The rear ends of three steering spindles need a common support inside a vehicle's flooded tail. Measured from the centre, x to starboard and y up in mm, their bushes of 8 mm outside diameter sit at (20, 34), (−34, 20) and (34, −20), and 6 mm guide rods end at (44, 34), (−34, 44) and (34, −44). Four M6 studs on the diagonals at radius 80 clamp the part between tubular spacers. A pump motor of 40 mm passes through the centre, and a stepper 42 mm square passes at (0, −68.2). The surrounding fairing leaves a 219 mm circle. Each spindle can push with 625 N along its axis. Two a year, for seawater to 6,000 m.

All the neighbours meet this part square to one plane, so a flat plate does the job. I laser-cut it from 5 mm grade 2 titanium and then ream the seats of bushes and rods, since a laser edge is too rough for these fits.

The plate is 200 mm across. Its 56 mm centre hole clears the pump motor by 8 mm all round. The stepper gets a 46 mm wide slot, open to the rim, with 2 mm on each flank; 17 mm of metal remains between slot and centre hole. Bush seats are 8 mm and rod seats 6.05 mm. Three further holes of 22 mm lie at radius 47.

For the thickness I let a 60 mm wide strip carry one spindle's full push to a single stud 43 mm away. That is 27 N m on 222 mm³ beside the stud's hole, or 121 MPa, well below the 275 MPa yield.

The model, in FreeCAD:

```python
"""End plate."""

import math
import FreeCAD as App
import Part
from FreeCAD import Vector

PLATE = 5
END_PLATE_D = 200
SPINDLE_AT = (20, 34)
GUIDE_AT = (44, 34)
SPINDLE_JOURNALS = (10, 6)
PIN_D = 6
STUD_R = 80
SENSOR_Z = 47
STEPPER_ROOM = 46
MODULE = 1
WHEEL_TEETH = 119
PINION_TEETH = 17
JET_MOTOR_D = 40
GEAR_CENTRES = MODULE * (WHEEL_TEETH + PINION_TEETH) / 2 + 0.2  # from the plate's centre to the stepper's axis
CLEAR = {3: 3.4, 4: 4.5, 5: 5.5, 6: 6.6, 8: 9}
Z = Vector(0, 0, 1)


def sin(degrees):
    return math.sin(math.radians(degrees))


def cos(degrees):
    return math.cos(math.radians(degrees))


def polar(r, degrees, z=0):
    return Vector(r * cos(degrees), r * sin(degrees), z)


def circle_of(d, count, first=0, z=0):
    return [polar(d / 2, first + k * 360 / count, z) for k in range(count)]


def quartered(points, quarters=range(4)):
    """The points, turned about the origin by quarter turns."""
    return [App.Rotation(Z, 90 * k).multVec(Vector(*p)) for k in quarters for p in points]


def holes(d, points):
    return [Part.makeCylinder(d / 2, PLATE + 2, p - Z) for p in points]


STUDS = circle_of(2 * STUD_R, 4, 45)
DRIVEN = (0, 1, 3)  # quarter turns from the rudder's actuator to the port and the starboard elevator's
SPINDLES, GUIDES = quartered([SPINDLE_AT], DRIVEN), quartered([GUIDE_AT], DRIVEN)
END_PLATE_BORES = holes(SPINDLE_JOURNALS[1] + 2, SPINDLES) + holes(PIN_D + 0.05, GUIDES)


def stepper_room(reach, r):
    """Round the stern stepper, from 2 inside its inner flank outward."""
    corner = Vector(-STEPPER_ROOM / 2, STEPPER_ROOM / 2 - GEAR_CENTRES - reach, -1)
    room = Part.makeBox(STEPPER_ROOM, reach, PLATE + 2, corner)
    upright = [e for e in room.Edges if e.BoundBox.ZLength > PLATE]
    return room.makeFillet(r, upright)


piece = Part.makeCylinder(END_PLATE_D / 2, PLATE)
piece = piece.cut(
    holes(JET_MOTOR_D + 16, [Vector(0, 0, 0)])
    + holes(CLEAR[6], STUDS)
    + holes(22, quartered([(0, SENSOR_Z)], DRIVEN))
    + [stepper_room(END_PLATE_D / 2, 3)]
    + END_PLATE_BORES
)

result = piece.removeSplitter()
Part.show(result)
```
